A hand-driven worm has to turn a valve stem by 90° at 48:1, with 760 N m at the stem, 600 sets a year. Take the stem axis at worm height as origin. The worm, of zinc-plated C45 steel and not hardened, is module 3 with one right-hand start and a 4.35° lead angle, and lies 95 mm in front. The stem is 35.97 mm, with two opposite keys 10 wide, 42 mm over both, from z = -39 to 41. Journal bores of 65 mm lie below z = -18 and from 18.3 to 49, in a greased chamber 162 mm across that must not leak at either. Two stop bolts end 25 mm behind the axis, 56 mm to each side. A position pointer is screwed on top with two M5, 49 mm apart.

Little more than 90° of teeth ever meets the worm, so a full wheel would waste iron and fill the space where the stop bolts work. I make a quadrant with two flat flanks, 25 mm past the axis, which meet the bolts squarely. Its teeth run on about 18° beyond each end of travel.

The teeth carry 760 / 0.072 = 10.5 kN. GJS-600 is strong enough and, in grease and at hand speed, runs well enough against the unhardened steel worm. The blank is sand-cast and turned, and the teeth are hobbed 32 mm wide, with each flank hollowed 0.5 mm over the middle 15 mm so that it wraps round the worm.

The hub is 64.92 mm across for both journals, with 76 mm shoulders at ±18 for endwise location. An O-ring groove in each journal keeps the grease in. Two broached keyways, 42.6 mm across, share the torque.

The model, in CadQuery:

```python
"""Worm wheel. A quadrant, drawn as it stands when the valve is shut; its two flat flanks meet the stop bolts."""

import math
import cadquery as cq

TRAVEL = 90
DRIVE_D = 36
STEM_KEY = (10, 8, 80)
STEM_KEY_DEPTHS = (5, 3.3)
CORD_GROOVE_W = 4
CORD_GROOVE_DEPTH = 2.5
MODULE = 3
TEETH = 48
SHIFT = 1
LEAD_ANGLE = 4.35
PRESSURE_ANGLE = 20
CENTRES = 95
WHEEL_W = 32
WHEEL_BLEND = 9
HOLLOW, HOLLOW_W = 0.5, 15  # the wheel's gaps run through, and each flank is hollowed so deep and wide to wrap round the worm
WHEEL_HUB_D = 65
WHEEL_PLAY = 0.08
WHEEL_SHOULDER_D = 76
WHEEL_SHOULDER_Z = 18
WHEEL_FOOT, WHEEL_TOP, WHEEL_SEALS = -39, 49.5, (-33, 41)
STOP_Y = 25
INDICATOR_PITCH = 49
TAPPED = {"plate": 8, "stud": 19, "bottom": 16, "ring": 21.5, "plug": 18.5, "cover": 16, "end": 16, "indicator": 14, "hub": 20}  # depths
WHEEL_PITCH_R = MODULE * TEETH / 2 / math.cos(math.radians(LEAD_ANGLE))
WHEEL_RIM_R = WHEEL_PITCH_R + (1 + SHIFT) * MODULE
WORM_PITCH_R = CENTRES - WHEEL_PITCH_R - SHIFT * MODULE
WORM_LEAD = 2 * math.pi * WHEEL_PITCH_R / TEETH
WORM_TIP_R = WORM_PITCH_R + MODULE


def tooth_gap(z, stock=0):
    """The gap about +x at height z: what the worm's thread, cut at that height, rolls out of the wheel, less any stock on its flanks."""
    lead, slope = WORM_LEAD / 2 / math.pi, math.tan(math.radians(PRESSURE_ANGLE))
    root, tip = WORM_TIP_R + MODULE / 4, WORM_TIP_R + MODULE / 8

    def flank(depth, side):
        reach = tip - depth
        r, x = math.hypot(reach, z), CENTRES - reach
        on_thread = lead * math.asin(z / r) + side * (WORM_LEAD / 4 - stock - (r - WORM_PITCH_R) * slope)
        in_contact = (WHEEL_PITCH_R - x) / (lead * z / r ** 2 + side * slope * reach / r)
        turn = (on_thread - in_contact) / WHEEL_PITCH_R
        return (x * math.cos(turn) - in_contact * math.sin(turn), x * math.sin(turn) + in_contact * math.cos(turn))

    height = WHEEL_RIM_R - MODULE / 6 - CENTRES + tip
    left, right = [[flank(height * k / 6, side) for k in range(7)] for side in (1, -1)]
    return (
        cq.Workplane("XY", origin=(0, 0, z))
        .spline(left[::-1])
        .threePointArc((CENTRES - root, lead * math.atan(z / root)), right[0])
        .spline(right[1:], includeCurrent=True)
        .close()
        .val()
    )


def hobbed_gap():
    """One gap of the wheel: through on the helix, and hollowed in the middle of the face."""
    twist = math.degrees(math.tan(math.radians(LEAD_ANGLE)) / WHEEL_PITCH_R)
    hollow = [tooth_gap(HOLLOW_W * k / 4) for k in range(-2, 3)]
    lower, upper = [
        tooth_gap(0, HOLLOW).moved(cq.Location((0, 0, z), (0, 0, 1), z * twist))
        for z in (-WHEEL_SHOULDER_Z, WHEEL_SHOULDER_Z)
    ]
    below, middle, above = [
        cq.Workplane(obj=cq.Solid.makeLoft(sections))
        for sections in ([lower, hollow[0]], hollow, [hollow[-1], upper])
    ]
    return below.union(middle).union(above)


def quadrant_outline():
    """The toothed quarter between its two stop flanks, blended into the hub."""
    shoulder = WHEEL_SHOULDER_D / 2
    corner = math.sqrt(WHEEL_RIM_R ** 2 - STOP_Y ** 2)
    # centre of the blend beside the lower flank, and where it touches the hub
    blend_x = STOP_Y + WHEEL_BLEND
    blend_y = math.sqrt((shoulder + WHEEL_BLEND) ** 2 - blend_x ** 2)
    touch_x, touch_y = [v * shoulder / (shoulder + WHEEL_BLEND) for v in (blend_x, blend_y)]
    diagonal = math.sqrt(0.5)
    return (
        cq.Workplane("XY")
        .moveTo(STOP_Y, -corner)
        .lineTo(STOP_Y, -blend_y)
        .tangentArcPoint((touch_x, -touch_y), relative=False)
        .threePointArc((shoulder * diagonal, shoulder * diagonal), (-touch_y, touch_x))
        .tangentArcPoint((-blend_y, STOP_Y), relative=False)
        .lineTo(-corner, STOP_Y)
        .threePointArc((-WHEEL_RIM_R * diagonal, -WHEEL_RIM_R * diagonal), (STOP_Y, -corner))
        .close()
    )


hub, root = (WHEEL_HUB_D - WHEEL_PLAY) / 2, WHEEL_HUB_D / 2 - CORD_GROOVE_DEPTH
bore = DRIVE_D / 2
pitch, gaps = 360 / TEETH, 18  # a tooth stands in the middle; the outermost gaps trim the corners
gap = hobbed_gap()
lower, upper = [[(hub, z - CORD_GROOVE_W / 2), (root, z - CORD_GROOVE_W / 2), (root, z + CORD_GROOVE_W / 2), (hub, z + CORD_GROOVE_W / 2)] for z in WHEEL_SEALS]

quadrant = quadrant_outline().moveTo(0, 0).circle(hub).extrude(WHEEL_W / 2, both=True)
for k in range(gaps):
    angle = 270 - (TRAVEL + (gaps - 1) * pitch) / 2 + k * pitch
    quadrant = quadrant.cut(gap.rotate((0, 0, 0), (0, 0, 1), angle), clean=False)

wheel = (
    cq.Workplane("XZ")
    .polyline([(bore + 1, WHEEL_FOOT), (hub - 1, WHEEL_FOOT), (hub, WHEEL_FOOT + 1), *lower, (hub, -WHEEL_SHOULDER_Z), (WHEEL_SHOULDER_D / 2, -WHEEL_SHOULDER_Z),
               (WHEEL_SHOULDER_D / 2, WHEEL_SHOULDER_Z), (hub, WHEEL_SHOULDER_Z), *upper, (hub, WHEEL_TOP - 1), (hub - 1, WHEEL_TOP),
               (bore + 1, WHEEL_TOP), (bore, WHEEL_TOP - 1), (bore, WHEEL_FOOT + 1)])
    .close()
    .revolve(360, (0, 0, 0), (0, 1, 0))
    .cut(cq.Workplane("XY").box(DRIVE_D + 2 * STEM_KEY_DEPTHS[1], STEM_KEY[0], 2 * WHEEL_TOP))
    .cut(
        cq.Workplane("XY", origin=(0, 0, WHEEL_TOP))
        .rarray(1, INDICATOR_PITCH, 1, 2)
        .circle(5 / 2)
        .extrude(-TAPPED["indicator"])
    )
    .union(quadrant)
)

result = wheel
```
